Design the pin of the sideways hinge in an exoskeleton's thigh link, 400 a year.

Measure from the middle of the hinge. An aluminium lug, 18.8 mm wide, has a 6 mm H7 bore. On each side a plastic flanged bush in the outer fork runs from 9.5 to 15.5 mm, with a bore a few hundredths over 6 mm and an outside of 8 mm. The fork swings through up to 65° as the wearer steps sideways. In a stumble the hinge stands against its stop and the lug pushes on the pin with 1.2 kN, which the two bushes share.

Fitters must be able to take the link off in the field with a hex key, without a press. Sweat and cleaning water get in.

Plastic bushes last only on a hard, smooth shaft, and sweat rules out plain steel. Stainless 420 can be hardened, here to 48 HRC, and ground.

The pin is 5.98 mm across, so it slides through lug and bushes by hand. With 600 N on each bush, 12.5 mm from the middle, and the lug's load spread over its width, the middle bends with about 4.7 N m: 220 MPa, far below what the hardened steel bears.

Each end has an M4 thread for a button screw, whose head is wider than the pin and keeps it in. The length of 31.4 mm is 0.4 mm more than the span over both bushes, so the heads tighten on the pin and leave the hinge free. The holes stop 8.5 mm deep, which keeps the middle solid where bending is worst.

It is turned and tapped soft, then hardened and ground.

The part in OpenSCAD (millimetres):

```openscad
// Hinge pin. It slides through bushes and lug by hand; a screw at each end keeps it.

$fn = 96;

PIN_D = 6;
PIN_PLAY = 0.02;
PIN_THREAD = 7.2;
PIN_DRILL = 8.5;
BUSH_L = 6;
BUSH_FLANGE_T = 1;
SHOE_GAP = 21;
PIN_L = SHOE_GAP + 2 * (BUSH_L - BUSH_FLANGE_T) + 0.4;  // the heads of its two screws stand just off the bushes
PIN_CHAMFER = 0.4;
THREAD_R = 2;
DRILL_R = 1.65;
eps = 0.01;

// A round bar about Z, centred, with both ends chamfered.
module turned(d, l, c) {
    r = d / 2;
    h = l / 2;
    rotate_extrude()
        polygon([
            [0, -h], [r - c, -h], [r, -h + c],
            [r, h - c], [r - c, h], [0, h]
        ]);
}

// A screw hole going down from z = 0.
module screw_hole() {
    translate([0, 0, -PIN_THREAD])
        cylinder(r = THREAD_R, h = PIN_THREAD + eps);
    translate([0, 0, -PIN_DRILL])
        cylinder(r = DRILL_R, h = PIN_DRILL + eps);
}

difference() {
    turned(PIN_D - PIN_PLAY, PIN_L, PIN_CHAMFER);
    for (flip = [0, 180])
        rotate([flip, 0, 0])
            translate([0, 0, PIN_L / 2])
                screw_hole();
}
```
